At the rear end of its travel, the shuttle of a microplate stacker runs against the bracket that also holds its drive motor. Heights count from the floor plate and distances from the plane where the shuttle stops: the shuttle's plate strikes at 24 to 29 mm height, the lead screw's axis is 48 mm up, and two M4 threads in the floor lie 20 mm behind the plane, 11 mm either side of the axis. The motor sits behind the bracket and is 42.3 mm square and 48 mm long, with a 22 mm pilot 2 mm high and M3 threads on a 31 mm square; if it stalls against the stop it pulls with up to 450 N, and 500 brackets are needed a year.

An angle does both jobs, and laser cutting and one bend make it without a tool of its own. It is 3 mm 5052-H32, tumbled and anodised.

At stall the shuttle pushes the upright back 26.5 mm up while the screw pulls it forward at 48 mm. The bending moment is 450 x 21.5 = 9,675 N mm. Across 44 mm of 3 mm sheet that gives 9,675 / 66 = 147 MPa, below the alloy's yield of about 190. A 2 mm sheet would reach 330 MPa and bend.

The 44 mm width and 70 mm height just cover the motor's flange. The pilot hole is 22.5 mm and the four screw holes 3.4 mm, with their heads at the front, above the shuttle's plate.

The foot points backward under the motor, out of the shuttle's way. Its two 4.5 mm holes lie 24 mm below the motor's body, less a screw head, which leaves room for a bent key.

CAD program (build123d, mm):

```python
"""Motor bracket, where it sits in the stacker: the floor plate's top is at z = 34, the shuttle stops at y = 418, and the lead screw's axis is at x = -46. The rear is toward +y."""

from build123d import *

SUB = Mode.SUBTRACT
UP, DOWN, RIGHT, LEFT, REAR, FRONT = (0, 0, 1), (0, 0, -1), (1, 0, 0), (-1, 0, 0), (0, 1, 0), (0, -1, 0)
BOTH = (-1, 1)
WASHER = {3: 0.5, 4: 0.8}
Y_ARM, Y_IN, Y_OUT = 89, 252, 383  # middle of the plate under the arm, in the input bay and in the output bay
X_READER = -220
SHEET, SIDE_T, HALF = 1.5, 3, 95  # panels, walls, half the width over the walls
Y_FRONT, Y_BACK = 17.5, 509
FLOOR_Z0, FLOOR_Z1, EDGE_Z = 26, 34, 30.5  # the floor, and the screws into its edges
FOOT_H = 12
FEET = [(x, y) for x in (-81, 81) for y in (40, 452)]
WALL = 3
X_RIGHT = 120
Y_SEAM = 205
Y_COVER_END = 465
Z_HEM = 67
STUDS = [(x, z) for x in (-58, 58) for z in (85, 128)]
DOCK_T = 2
DOCK_RISE = 5
DOCK_WASHER = (16, 1.2)
CUP_X = -188
CUP_Y = (24, 348)
DECK_LEDGE = 164.5
BAY_L = 138
BAY_W = 115
Z_HOUSING = DECK_LEDGE + SHEET
PAWL_WEB = 138.5
PAWL_SETTER = (87, 9.5)  # the set screw that stops the shut pawl, and so sets its tip to a gauge
PULL_SOLENOID_HOLES = 15  # between the two holes, along x
SOLENOID_STROKE, SOLENOID_EYE, LINK_PIN = 1.7, 23.3, 2  # the part of the stroke that is used; the cross hole, drawn in
SOLENOID_Z = PAWL_WEB + LINK_PIN / 2 - SOLENOID_EYE - SOLENOID_STROKE
MAG_T = 2
BORE_L = 128.8
MAG_Z0 = 188
MAG_X = BORE_L / 2 + MAG_T
FOOT_X = (46, 64)
FOOT_Y = 53.5
BAR_X = BAY_L / 2 - 0.2
BAR_Y = BAY_W / 2 - 0.25
CROSSBAR = (72, 184.5)
HOOK_PIVOT = (51.5, 162.5)
HANDLE_Z = 471
PIVOT_L = 4
RAIL_X = -46
RAIL_Y = 236
RAIL_H = 24
BLOCK_HOLES = (19, 15)
OVERRUN = 2
SHUTTLE_Z0, SHUTTLE_Z1, SHUTTLE_HALF, Y_SCREW_Z = FLOOR_Z1 + RAIL_H, FLOOR_Z1 + RAIL_H + 5, 33, 82
Y_STOPS = (Y_ARM - OVERRUN - SHUTTLE_HALF, Y_OUT + OVERRUN + SHUTTLE_HALF)
NUT_BLOCK = 24
LIFT_ROD_Y = 31
LIFT = 53.5
NEST_Z0 = 119
NEST_Z1 = 125
NUT_FLANGE = 3.5
NEMA17 = 15.5
PILOT = 22.5
RAM_Z0 = SHUTTLE_Z1 + 0.3 + NUT_FLANGE
LIFT_STOP_Z, STOP_WASHER = NEST_Z0 - 26, (12, 1)  # the shoulders under the lift's bushes, and what meets them
NEST_SINK, HEAD_SINK = (8.5, 2.5), (6.5, 1.8)  # counterbores: the guide rods float on their screws until these are tightened
BEAM_T = 6
END_T = 8
BEAM_Y = (27, 151)
ARM_X = (-266, 80)
ARM_RODS, X_SCREW, X_STOPS = [(41, 181), (140, 176)], (131.5, 196), (X_READER - 3, 3)
SLAB_X = (33, 63)
HEAD_Z0 = 150
ROOF_Z = (174, 179)
DROP_X = 48
DROP_Y = 96
DROP_RODS = (74, 118)
GRIP_Z = 161
GRIP_WALL = (103, 109)
JAW_IN = 27
JAW_FLAG = (-26.5, 165)
LINK_L = 20
LINK_T = 2
STANDOFF = 10
CHAIN_X = 28.5
BRACKET_Y = 72
TRAY_X = -92
TRAY_Y = (44, 52)
TRAY_Z = (194, 200)
CLIP_LEGS = 2.4
CLIP_GRIP = CLIP_LEGS + WASHER[4]
BOARD_Z = 40
BOARD_T = 1.6
BOARD_HOLES = [(44, 285), (85, 285), (86, 372), (86, 408), (44, 485), (86, 485)]


def at(point, way=UP, x=None):
    """A place whose z axis points along way."""
    return Plane(point, x_dir=x, z_dir=way).location


def pair(x, y, z, way=UP):
    """Four places, mirrored in x and y."""
    return [at((i * x, j * y, z), way) for i in BOTH for j in BOTH]


def flange_of_motor(place, half=NEMA17):
    return [place * p for p in pair(half, half, 0)]


HERE, SHUTTLE, CARRIAGE = [Pos()], Pos(0, Y_IN), Pos(X_READER, 0)
BAYS = [Pos(0, Y_IN), Pos(0, Y_OUT)]
SIDES = [bay * Rot(Z=turn) for bay in BAYS for turn in (0, 180)]  # right then left, or rear then front, of each bay
JAWS = [CARRIAGE * Pos(0, Y_ARM) * Rot(Z=turn) for turn in (0, 180)]
CUPS = [Pos(CUP_X, y, DOCK_T) for y in CUP_Y]
Y_MOTOR = at((RAIL_X, Y_STOPS[1] + SIDE_T, Y_SCREW_Z), FRONT)
X_MOTOR = at((ARM_X[0] - END_T, *X_SCREW), RIGHT)
FLOOR_END, SHUTTLE_END = at((CHAIN_X, 220, FLOOR_Z1), UP, FRONT), at((CHAIN_X, -19, SHUTTLE_Z1), UP, FRONT)
TRAY_END, CARRIAGE_END = (at((x, y, sum(TRAY_Z) / 2), REAR, RIGHT) for x, y in ((TRAY_X + 12, TRAY_Y[1]), (0, BRACKET_Y + STANDOFF)))
CHAIN_ENDS = [FLOOR_END, SHUTTLE * SHUTTLE_END, TRAY_END, CARRIAGE * CARRIAGE_END]
SCREWS = {
    "Foot screw": ("ISO4762 M5x25", [at((x, y, FOOT_H - 3.4), DOWN) for x, y in FEET], HERE),
    "Wall screw": ("ISO7380 M4x10", [at((HALF, y, EDGE_Z), RIGHT) for y in (70, 190, 310, 470)] + [at((-HALF, 430, EDGE_Z), LEFT)], HERE),
    "Angle screw": ("ISO7380 M4x12", [at((-HALF - DOCK_T, y, EDGE_Z), LEFT) for y in (70, 190, 310)], HERE),
    "Dock screw": ("ISO4762 M4x8", [at((-110, y, 2 * DOCK_T + DOCK_RISE + DOCK_WASHER[1])) for y in (40, 330)], HERE),
    "Cup screw": ("ISO10642 M3x8", [at((i * 16.5, -i * 16.5, -DOCK_T), DOWN) for i in BOTH], CUPS),
    "Rail screw": ("ISO4762 M4x16", [at((RAIL_X, RAIL_Y - 150 + 60 * i, FLOOR_Z1 + 9.7)) for i in range(6)], HERE),
    "Bracket screw": ("ISO4762 M4x10", [at((RAIL_X + i * 11, y, FLOOR_Z1 + SIDE_T)) for y in (Y_STOPS[0] - 20, Y_STOPS[1] + 20) for i in BOTH], HERE),
    "Shuttle motor screw": ("ISO4762 M3x6", flange_of_motor(Y_MOTOR * Pos(Z=SIDE_T)), HERE),
    "Board screw": ("ISO4762 M3x12", [at((x, y, BOARD_Z + BOARD_T)) for x, y in BOARD_HOLES], HERE),
    "Shield screw": ("ISO7380 M4x8", [at((CHAIN_X, y, FLOOR_Z1 + SHEET)) for y in (305, 470)], HERE),
    "Solenoid screw": ("ISO7380 M3x5", [at((HALF + WASHER[3], 0, SOLENOID_Z + i * PULL_SOLENOID_HOLES / 2), RIGHT) for i in BOTH], SIDES),
    "Deck screw": ("ISO7380 M4x10", [at((i * HALF, y, 159.5), (i, 0, 0)) for i in BOTH for y in (185, 318, 440)], HERE),
    "Pawl block screw": ("ISO4762 M3x16", [at((87, i * 15, DECK_LEDGE)) for i in BOTH], SIDES),
    "Pawl set screw": ("ISO4026 M3x16", [at((*PAWL_SETTER, PAWL_WEB + 16))], SIDES),
    "Beam screw": ("ISO7380 M3x10", [at((i * HALF, y, z), (i, 0, 0)) for y in (24, 154) for i in BOTH for z in (128, 152)], HERE),
    "End plate screw": ("ISO10642 M3x12", [at((x, y, z), way) for y, way in ((BEAM_Y[0] - BEAM_T, FRONT), (BEAM_Y[1] + BEAM_T, REAR))
                                           for x in (ARM_X[0] - END_T / 2, ARM_X[1] + END_T / 2) for z in (168, 186)], HERE),
    "Arm rod screw": ("ISO10642 M4x16", [at((x, y, z), way) for x, way in ((ARM_X[0] - END_T, LEFT), (ARM_X[1] + END_T, RIGHT)) for y, z in ARM_RODS[x > 0:]], HERE),
    "Arm rod setting screw": ("ISO7380 M4x16", [at((ARM_X[1] + END_T, *ARM_RODS[0]), RIGHT)], HERE),  # floats in its hole, so that the rods are set parallel
    "Arm motor screw": ("ISO4762 M3x12", flange_of_motor(X_MOTOR * Pos(Z=END_T)), HERE),
    "Stop screw": ("ISO4762 M4x5", [at((x, BEAM_Y[1], 185), FRONT) for x in (X_STOPS[0] + SLAB_X[0] - 3.5, X_STOPS[1] + SLAB_X[1] + 3.5)], HERE),  # beside the lead screw
    "Panel screw": ("ISO7380 M4x8", [at((x, y, FLOOR_Z0 - SHEET), DOWN) for x, y in ((-15, 32), (45, 32), (80, 95), (80, 165), (80, 215), (80, 290))], HERE),
    "Housing top screw": ("ISO7380 M3x8", [at((i * 40, 452, Z_HOUSING)) for i in BOTH], HERE),
    "Housing rear screw": ("ISO7380 M4x8", [at((i * 60, Y_BACK, EDGE_Z), REAR) for i in BOTH], HERE),
    "Socket panel screw": ("ISO7380 M3x6", [at((X_RIGHT, 500, z), RIGHT) for z in (36.5, 156)], HERE),
    "Front panel screw": ("ISO7380 M4x10", [at((i * 78, Y_FRONT, 133), FRONT) for i in BOTH], HERE),
    "Front cover screw": ("TAPPING 4.2x13", [at((x, Y_FRONT + SHEET, z), REAR) for x, z in STUDS], HERE),
    "Side cover screw": ("ISO7380 M4x10", [at((HALF + WALL, y, z), RIGHT, way) for y, way in ((Y_SEAM - 11, REAR), (Y_COVER_END + 11, FRONT)) for z in (95, 135)], HERE),
    "Corner cover screw": ("ISO7380 M4x10", [at((HALF + WALL, y, Z_HEM - 10), RIGHT, UP) for y in (50, 170)], HERE),
    "Corner top screw": ("ISO4762 M4x14", [at((ARM_X[1], 92, 209), LEFT)], HERE),
    "Left cover screw": ("ISO4762 M4x10", [at((-HALF - WALL, y, 115), LEFT) for y in (180, 340, 445)], HERE),
    "Shuttle screw": ("ISO4762 M5x12", [Pos(RAIL_X) * p for p in pair(*BLOCK_HOLES, SHUTTLE_Z1)], [SHUTTLE]),
    "Nut block screw": ("ISO10642 M4x12", [at((RAIL_X, i * 6, SHUTTLE_Z0), DOWN) for i in BOTH], [SHUTTLE]),
    "Shuttle nut screw": ("ISO4762 M3x10", [at((RAIL_X + i * 8, -NUT_BLOCK / 2 - NUT_FLANGE, Y_SCREW_Z), FRONT) for i in BOTH], [SHUTTLE]),
    "Lift motor screw": ("ISO10642 M3x8", pair(NEMA17, NEMA17, SHUTTLE_Z1), [SHUTTLE]),
    "Guide screw": ("ISO4762 M4x12", pair(10.5, 39, SHUTTLE_Z0, DOWN), [SHUTTLE]),
    "Lift nut screw": ("ISO7380 M3x10", [at((0, i * 8, RAM_Z0 - NUT_FLANGE), DOWN) for i in BOTH], [SHUTTLE]),
    "Ram screw": ("ISO10642 M3x16", [at((i * 8.8, 0, NEST_Z1)) for i in BOTH], [SHUTTLE]),
    "Nest screw": ("ISO7380 M4x12", [at((0, i * LIFT_ROD_Y, NEST_Z1 - NEST_SINK[1])) for i in BOTH], [SHUTTLE]),
    "Lift stop screw": ("ISO7380 M4x8", [at((0, i * LIFT_ROD_Y, LIFT_STOP_Z - LIFT - STOP_WASHER[1]), DOWN) for i in BOTH], [SHUTTLE]),
    "Arm nut screw": ("ISO4762 M3x10", [at((SLAB_X[0] - NUT_FLANGE, X_SCREW[0], X_SCREW[1] + i * 8), LEFT) for i in BOTH], [CARRIAGE]),
    "Drop motor screw": ("ISO4762 M2.5x8", flange_of_motor(Pos(DROP_X, DROP_Y, ROOF_Z[1]), 11.5), [CARRIAGE]),
    "Cable bracket screw": ("ISO7380 M3x8", [at((SLAB_X[0] - SHEET, 58, z), LEFT) for z in (178.5, 186.5)], [CARRIAGE]),
    "Carriage clip screw": ("ISO7380 M4x8", [at((-44, BRACKET_Y, 199), FRONT, RIGHT)], [CARRIAGE]),
    "Wall clip screw": ("ISO7380 M4x10", [at((HALF, 120, 135), RIGHT, FRONT)], HERE),
    "Floor clip screw": ("ISO7380 M4x8", [at((55, y, FLOOR_Z1 + CLIP_GRIP), UP, RIGHT) for y in (250, 170)], HERE),
    "Chain screw": ("ISO10642 M3x8", [at((i * LINK_L / 4, 0, LINK_T)) for i in BOTH], CHAIN_ENDS),
    "Tray screw": ("ISO4762 M3x16", [at((ARM_X[1] + END_T, y, sum(TRAY_Z) / 2), RIGHT) for y in (60, 105)], HERE),
    "Drop rod screw": ("ISO7380 M3x8", [at((DROP_X, y, HEAD_Z0 + HEAD_SINK[1]), DOWN) for y in DROP_RODS], [CARRIAGE]),
    "Flag screw": ("ISO4762 M3x6", [at((JAW_FLAG[0], JAW_IN, JAW_FLAG[1]), FRONT)], JAWS[:1]),
    "Grip motor screw": ("ISO4762 M2x8", flange_of_motor(at((0, GRIP_WALL[1], GRIP_Z), REAR), 8), [CARRIAGE]),
    "Channel screw": ("ISO4762 M3x8", [at((x, j * FOOT_Y, MAG_Z0 + MAG_T)) for x in FOOT_X for j in BOTH], SIDES),
    "Crossbar screw": ("ISO4762 M3x16", [at((i * CROSSBAR[0], BAR_Y, CROSSBAR[1]), REAR) for i in BOTH], SIDES),
    "Hook screw": ("ISO4026 M4x5", [at((i * (BAR_X - 0.5), *HOOK_PIVOT), (i, 0, 0)) for i in BOTH], SIDES),
    "Handle screw": ("ISO7380 M4x6", [at((MAG_X + PIVOT_L, 0, HANDLE_Z), RIGHT)], SIDES),
}
CLEARANCE = {2: 2.4, 2.5: 2.9, 3: 3.4, 4: 4.5, 5: 5.5}


def screw_size(standard):
    kind, size = standard.split()
    return kind, *map(float, size.lstrip("M").split("x"))


def pin(d, z0, z1, places=HERE, mode=Mode.ADD):
    with Locations(*[p * Pos(Z=(z0 + z1) / 2) for p in places]):
        Cylinder(d / 2, abs(z1 - z0), mode=mode)


def drill(places, d, depth):
    pin(d, -depth, 0, places, SUB)


def clear(name, places=None):
    """Clearance holes for these screws."""
    kind, d, length = screw_size(SCREWS[name][0])
    drill(places or SCREWS[name][1], CLEARANCE[d], length)
    if kind == "ISO10642":
        with Locations(*(places or SCREWS[name][1])):
            Cone(0, 1.12 * d, 1.12 * d, align=(Align.CENTER, Align.CENTER, Align.MAX), mode=SUB)


def strip(plane, points, start, end, t=SHEET, radius=None):
    """Sheet that is bent along this middle line, with an inner radius of one thickness."""
    with BuildPart() as solid:
        with BuildSketch(plane.offset(start)):
            with BuildLine():
                FilletPolyline(*points, radius=(radius or t) + t / 2)
            trace(line_width=t)
        extrude(amount=end - start, dir=plane.z_dir)
    return solid.part


def bracket(y, way, left, right, top):
    y, z = y + way * SIDE_T / 2, FLOOR_Z1 + SIDE_T / 2
    with BuildPart() as angle:
        add(strip(Plane.YZ, [(y, top), (y, z), (y + way * 26, z)], RAIL_X - left, RAIL_X + right, SIDE_T))
        clear("Bracket screw")
    return angle.part


with BuildPart() as angle:
    add(bracket(Y_STOPS[1], 1, 22, 22, Y_SCREW_Z + 22))
    drill([Y_MOTOR * Pos(Z=SIDE_T)], PILOT, SIDE_T)
    clear("Shuttle motor screw")

result = angle.part
```
